Until a gearbox is fitted to its machine, this guard keeps the output shaft clean and free of knocks, and then comes off by hand without tools. The shaft is 16 mm across and 32 mm long to its shoulder; measured from the free end, a key 5 mm wide stands 2 mm proud of it from 3 to 28 mm. It must stay on in transport in any position and must not pull the key out; 1,500 are needed a year.

It has to grip the shaft, leave the key alone and yield to a finger's pull. LDPE is soft enough for that, and moulding gives the keyed shape in one shot.

The draft that the mould needs anyway does the gripping. The bore is 16.3 mm at the mouth and narrows by half a degree a side, so it is free at first and ends about 0.1 mm tight all round at the shaft's tip. The key's pocket has 0.2 mm more room and stays clear along its whole length, so the key is not dragged when the cap comes off.

Inside, the cap is 29.7 mm deep. That covers the key's far end at 28 mm and stops 2.3 mm short of the shoulder. A 24 mm rim at the mouth gives the fingers an edge to pull on. Walls and rim are about 1.3 mm thick, so it cools evenly.

CAD program (OpenSCAD, mm):

```openscad
// Shaft cap. Origin at the mouth.

$fn = 96;

KEY_W = 5;
KEY_IN_SHAFT = 3;
SHAFT_D = 16;
CAP_L = 31;
CAP_RIM_D = 24;
CAP_DRAFT = 0.5;
CAP_FILLET = 0.4;
CAP_WALL = 1.3;
CAP_PLAY = 0.15;  // free at the mouth, its draft wedges it on the shaft's end
CAP_KEY_PLAY = 0.2;  // the key stays free in its pocket
eps = 0.01;

function arc(centre, r, from, to, steps) =
    [for (i = [0:steps]) let (a = from + (to - from) * i / steps)
        centre + r * [cos(a), sin(a)]];

// Shaft and key seen from the end, grown all round, then drawn in by inset.
function cap_outline(grow, inset) =
    let (
        r = SHAFT_D / 2 + grow,
        x = SHAFT_D / 2 + KEY_W - KEY_IN_SHAFT + CAP_KEY_PLAY + grow,
        y = KEY_W / 2 + CAP_KEY_PLAY + grow,
        corner = CAP_FILLET + grow / 2,
        root = CAP_FILLET + 0.2,
        a = asin((y + root) / (r + root)),
        root_x = (r + root) * cos(a),
        steps = $fn / 8,
        shaft = arc([0, 0], r - inset, a, 360 - a, $fn)
    )
    concat(
        arc([x - corner, y - corner], corner - inset, 0, 90, steps),
        arc([root_x, y + root], root + inset, 270, 180 + a, steps),
        [for (i = [1:$fn - 1]) shaft[i]],  // its ends belong to the root fillets
        arc([root_x, -y - root], root + inset, 180 - a, 90, steps),
        arc([x - corner, corner - y], corner - inset, 270, 360, steps)
    );

// Drafted outline from z = bottom to z = l, with its top edge rounded.
module drafted(grow, l, top_fillet, bottom = 0) {
    steps = $fn / 8;
    centre = (l - top_fillet) * tan(CAP_DRAFT) + top_fillet / cos(CAP_DRAFT);
    // [inset, z] of each layer
    layers = concat(
        [[bottom * tan(CAP_DRAFT), bottom]],
        arc([centre, l - top_fillet], top_fillet, 180 - CAP_DRAFT, 90, steps)
    );
    n = len(cap_outline(grow, 0));
    last = len(layers) - 1;

    polyhedron(
        points = [for (layer = layers) for (p = cap_outline(grow, layer[0]))
            [p[0], p[1], layer[1]]],
        faces = concat(
            [[for (i = [0:n - 1]) i]],
            [[for (i = [n - 1:-1:0]) last * n + i]],
            [for (k = [0:last - 1]) for (i = [0:n - 1])
                [k * n + i, (k + 1) * n + i, (k + 1) * n + (i + 1) % n]],
            [for (k = [0:last - 1]) for (i = [0:n - 1])
                [k * n + i, (k + 1) * n + (i + 1) % n, k * n + (i + 1) % n]]
        ),
        convexity = 4
    );
}

module core() {
    drafted(CAP_PLAY, CAP_L - CAP_WALL, CAP_FILLET / 2, bottom = -eps);
}

module cap() {
    difference() {
        union() {
            drafted(CAP_PLAY + CAP_WALL, CAP_L, 2 * CAP_FILLET);
            cylinder(d = CAP_RIM_D, h = CAP_WALL);
        }
        core();
    }
}

cap();
```
